Two fork fingers lift a sample rack by grooves in its sides. Each finger needs a pin that enters a hole in the groove's floor, so that the rack cannot slide along the fork.

The finger is aluminium and 10 thick where the pin sits, with a through hole of 3.98. Nothing may stand out of its far side. The rack's hole is 4.2 in diameter and 6 deep, with a 45° mouth that opens to 8. The rack may stand 3 mm out of line when the fingers close.

Allow 50 N across the pin, from the rack's weight and an emergency stop. Acid vapour is present. Twenty a year.

The hole in the finger sets the diameter: 4.00 in 3.98 is a press fit that needs no thread or glue. A length of 15 fills the 10 mm finger flush and leaves 5 standing out, 1 short of the bottom of the rack's hole.

The tip is a 45° cone, 1.5 long, down to a flat of 1. Against a mouth of 8 it finds the hole from 4 - 0.5 = 3.5 aside, which covers the 3 asked. The cone also starts the press: the pin goes in tip first from the finger's far side, pushed on its other end until that lies flush. The 0.3 chamfer there only breaks the edge.

With 50 N at the end of the cylindrical part, 3.5 out, bending is 175 N mm / 6.3 mm³ = 28 MPa. Stainless 303 carries that easily and turns cleanly from bar, cone included, in one chucking, but the sulphur that helps it turn also lets acid vapour pit it. Make the pin of 316 instead: it stands up to the vapour far better, carries 28 MPa as easily, and comes from bar in the same chucking, only at a slower cut, which matters little at twenty a year.

CAD program (OpenSCAD, mm):

```openscad
// Fork pin.

$fn = 96;

FORK_PIN_D = 4;
FORK_PIN_L = 15;
FORK_PIN_CONE = 1.5;
FORK_PIN_EDGE = 0.3;

r = FORK_PIN_D / 2;

rotate_extrude()
    polygon([
        [0, 0],
        [r - FORK_PIN_EDGE, 0],
        [r, FORK_PIN_EDGE],
        [r, FORK_PIN_L - FORK_PIN_CONE],
        [r - FORK_PIN_CONE, FORK_PIN_L],
        [0, FORK_PIN_L]
    ]);
```
